- Large gear of a two-stage reduction that turns a drone's granule stirrer. One sits on each driven shaft; 400 a year.
- Each meshes with a steel pinion of 17 teeth, module 0.8, 20°, at 26 centre distance. Each stage reduces 17 to 48.
- Shaft: 8 in diameter, with a flat for an M4 set screw 10 from the wheel's toothed end.
- A ball bearing's inner ring, 10.6 across, lies 14.5 from that same end. The outer ring must not be touched.
- Heaviest duty: 3 N m at 157 rpm, with jolts when granules jam.
- Closed, greased housing.

Centre distance and ratio give 48 teeth and a tip diameter of 40. At 3 N m the tooth force is 3 / 0.0192 = 156 N. On a face 6 wide that bends the tooth by about 80 MPa. That is too much for a plastic gear, and jams bring more, so the wheel is 42CrMo4, turned, hobbed and hardened. Grease keeps rust away, so stainless isn't needed.

Beside the teeth a hub 20 in diameter gives the set screw enough thread, and puts it clear of the toothed rim. The last 1 of the hub narrows to 10.4. This nose touches only the bearing's inner ring and sets the wheel's place along the shaft without a separate spacer.

The toothed end is flat, so the wheel can stand either way up. One part therefore serves both shafts. The open rim lets several blanks be hobbed on one arbor with spacers.

CAD program (CadQuery, mm):

```python
"""Stirrer wheel."""

import math
import cadquery as cq

MODULE = 0.8
WHEEL = 48
BACKLASH = 0.1
FACE = 6
WHEEL_H = 14.5
WHEEL_SCREW_Z = 10


def cos(degrees):
    return math.cos(math.radians(degrees))


def tan(degrees):
    return math.tan(math.radians(degrees))


def gear(teeth):
    """Involute teeth, 20 degrees."""
    pitch = MODULE * teeth / 2
    base, root, tip = pitch * cos(20), pitch - 1.25 * MODULE, pitch + MODULE

    def spot(r, k, side):
        roll = math.acos(base / r)
        half = (math.pi * MODULE / 2 - BACKLASH) / 2 / pitch + tan(20) - math.radians(20) - math.tan(roll) + roll
        angle = 2 * math.pi * k / teeth + side * half
        return r * math.cos(angle), r * math.sin(angle)

    drawn = cq.Workplane("XY").moveTo(*spot(root, 0, -1))
    for k in range(teeth):
        drawn = (
            drawn.threePointArc(spot(pitch, k, -1), spot(tip, k, -1))
            .lineTo(*spot(tip, k, 1))
            .threePointArc(spot(pitch, k, 1), spot(root, k, 1))
            .lineTo(*spot(root, k + 1, -1))
        )
    return drawn.close()


wheel = (
    gear(WHEEL)
    .extrude(FACE)
    .faces(">Z")
    .workplane(origin=(0, 0, 0))
    .circle(10)
    .extrude(WHEEL_H - 1 - FACE)
    .faces(">Z")
    .workplane(origin=(0, 0, 0))
    .circle(5.2)
    .extrude(1)
    .faces(">Z")
    .workplane(origin=(0, 0, 0))
    .hole(8)
)

screw_hole = cq.Workplane("YZ", origin=(0, 0, WHEEL_SCREW_Z)).circle(4 / 2).extrude(12)

result = wheel.cut(screw_hole)
```
